The paint cup of a spray gun is joined to it by a union that also acts as the cup's swivel. This part is the cup's half of the joint, permanently fixed in the cup's elbow.

Datum: the end face of the gun's nipple; distances run towards the cup. The nipple has a 60° internal cone, 10 mm wide at the datum, and a 6 mm bore. A captive union nut pulls on this part at 3 mm; the hole in its floor is 9.3 mm and its inside is 11.8 mm. The nut needs 2.5 mm of free travel behind its rear face, which is at 5 mm. The elbow has an 8 mm socket, 8.5 mm deep, with its mouth countersunk at 90° to 8.8 mm.

The full cup weighs 0.7 kg, with its centre 75 mm from the swivel axis, and friction must hold it at any angle. Paint flows through; thinner washes it. Yearly need: 30,000.

It is turned from C360 brass bar, which solders well, and nickel plated.

The 60° nose runs from 6.5 to 11 mm and so fills the nipple's cone. Behind it an 11 mm head ends in a square shoulder at 3 mm for the nut. Holding the cup level takes 0.7 kg × 75 mm, about 0.5 N·m. With friction of 0.15 on the cone, some 400 N of pull does it, which is 17 MPa on the shoulder.

A 9 mm neck passes through the nut's 9.3 mm hole and ends at 7.6 mm in a shoulder that stops against the elbow. The neck's broken edge leaves this shoulder only 8.6 mm across, so it sinks 0.1 mm into the socket's countersink. That puts the elbow's face at 7.5 mm and gives the nut its 2.5 mm of slack; a shoulder at 7.5 mm would leave only 2.4 mm. The last 8 mm is 7.9 mm across and is soft soldered in the socket with a 0.05 mm gap all round. The nut has to be threaded on first. A 5.5 mm bore runs right through. Under the cup's weight the 7.9 mm section sees about 14 MPa.

The part in OpenSCAD (millimetres):

```openscad
// Union tail.

$fn = 96;

function tip(d, point) = d / 2 / tan(point / 2);

PAINT_BORE = 5.5;
UNION_SEAT = 10;
TAIL_HEAD = 3;
TAIL_SHOULDER = 7.6;  // sinks 0.1 into the socket's countersink: the elbow's face is at 7.5

eps = 0.01;

// [diameter, z] along a turned piece, with its edges broken.
outline = [
    [0, -tip(UNION_SEAT - 6.5, 60)],
    [6.5, -tip(UNION_SEAT - 6.5, 60)],
    [11, tip(11 - UNION_SEAT, 60)],
    [11, TAIL_HEAD - 0.1],
    [11 - 2 * 0.1, TAIL_HEAD],
    [9, TAIL_HEAD],
    [9, TAIL_SHOULDER - 0.2],
    [9 - 2 * 0.2, TAIL_SHOULDER],
    [7.9, TAIL_SHOULDER],
    [7.9, TAIL_SHOULDER + 8 - 0.5],
    [7.9 - 2 * 0.5, TAIL_SHOULDER + 8],
    [0, TAIL_SHOULDER + 8],
];

difference() {
    rotate_extrude()
        polygon([for (p = outline) [p[0] / 2, p[1]]]);

    translate([0, 0, outline[0][1] - eps])
        cylinder(d = PAINT_BORE, h = TAIL_SHOULDER + 8 - outline[0][1] + 2 * eps);
}
```
